- Fixed internal gear for three planetary stages in line, inside a small toy motor unit.
- Datum: its front seat in the housing; lengths run back toward the motor.
- Planets: 15 teeth, module 0.5, 20 degrees, PA6, 2.8 mm wide, circling at 6.75 mm radius. The stages repeat every 4.3 mm. Carriers are 20 mm across.
- Housing: a square room 25.5 mm wide at the seat and 25.8 mm at 14 mm back. Screw posts fill two opposite corners; the other two are free.
- Behind it, a motor plate starts at 14.3 mm. Its round pilot, 23.35 mm across, reaches 1 mm forward and must be centred on the teeth.
- Holding torque: 0.13 N m with the motor stalled.
- Dry running in a closed housing, 30,000 a year.

One ring for all three stages keeps them on one axis and needs one mould. Planets of 15 teeth at 6.75 mm radius call for 42 internal teeth. Their tips stand on a 20.3 mm circle, so the 20 mm carriers pass.

The outside is 25.6 mm across at mid-length and drafts 0.6 degrees both ways. The forward half follows the housing's own taper, which centres it within 0.03 mm. About 1.7 mm of wall stands behind the teeth.

Two ears, 3.7 mm wide, reach into the free corners and stop it turning. They bear on the room's flat walls, whose push acts 10.4 mm off the axis, so each takes 0.13 / 2 / 0.0104 = 6.3 N.

The rear end has a counterbore of 23.4 mm, 1.1 mm deep. It gives the pilot 0.05 mm of play and centres the motor on the teeth. The total length is 14.3 mm.

POM runs dry against PA6 planets. In the injection mould one core forms all the teeth and the counterbore and draws out to the rear; a sleeve pushes the ring off it, since the teeth have no draft. A seam at mid-length would lie under the second stage's planets.

The model, in CadQuery:

```python
"""Ring gear. The origin lies at mid-length and z points forward, so the front seat is at z = 7.15."""

import math
import cadquery as cq

BORE_DRAFT = 0.6
PRESSURE_ANGLE = math.radians(20)
MODULE, SUN_TEETH, PLANET_TEETH, BACKLASH = 0.5, 12, 15, 0.08  # three planetary stages
RING_TEETH = SUN_TEETH + 2 * PLANET_TEETH
GEAR_WIDE = 2.8
GEAR_GAP = 0.1
CARRIER_THICK = 1.2
STAGE = GEAR_WIDE + CARRIER_THICK + 3 * GEAR_GAP
RING_GEAR = 25.6
EAR = 3.7
CORNER = 10.7  # screws and ears in the corners
PLATE_Z = -0.8
PLATE_THICK = 1.5
PLATE_PILOT = 23.4
PLATE_PILOT_HIGH = 1
SEAT_Z = PLATE_Z + PLATE_THICK + 3 * STAGE + 0.4  # the front seat; this and PLATE_Z are measured forward from the housing's rear edge


def polar(radius, angle):
    return radius * math.cos(angle), radius * math.sin(angle)


def flank(teeth, module, thinner, addendum, dedendum):
    """Radius and half angle of an involute tooth at three points of the working flank."""
    pitch = teeth * module / 2
    base, root, tip = pitch * math.cos(PRESSURE_ANGLE), pitch - dedendum * module, pitch + addendum * module

    def involute(r):
        a = math.acos(base / r)
        return math.tan(a) - a

    def half(r):
        return (math.pi * module / 2 - thinner) / (2 * pitch) + involute(pitch) - involute(r)

    return [(r, half(r)) for r in (root, (root + tip) / 2, tip)]


def toothed(teeth, points):
    """A gear's outline, with a tooth on the x axis."""
    step = 2 * math.pi / teeth
    outline = cq.Workplane("XY")
    for n in range(teeth):
        rising, falling = ([polar(r, n * step + way * half) for r, half in points] for way in (-1, 1))
        outline = outline.lineTo(*rising[0]) if n else outline.moveTo(*rising[0])
        outline = (
            outline.threePointArc(rising[1], rising[2])
            .lineTo(*falling[2])
            .threePointArc(falling[1], falling[0])
        )
    return outline.close()


RING_Z = PLATE_Z + PLATE_THICK - PLATE_PILOT_HIGH  # its rear end
RING_LONG = SEAT_Z - RING_Z

# two ears key the ring gear in the corners that have no screw
ears = (
    cq.Workplane("XY")
    .slot2D(2 * math.hypot(CORNER, CORNER) + EAR, EAR, -45)
    .extrude(RING_LONG / 2, both=True, taper=BORE_DRAFT)
)
teeth = toothed(RING_TEETH, flank(RING_TEETH, MODULE, -BACKLASH / 2, 1.15, 0.7)).extrude(RING_LONG, both=True)
pilot = (
    cq.Workplane("XY")
    .workplane(offset=-RING_LONG / 2)
    .circle(PLATE_PILOT / 2)
    .extrude(PLATE_PILOT_HIGH + GEAR_GAP)
)

result = (
    cq.Workplane("XY")
    .circle(RING_GEAR / 2)
    .extrude(RING_LONG / 2, both=True, taper=BORE_DRAFT)
    .union(ears)
    .cut(teeth)
    .cut(pilot)
)
```
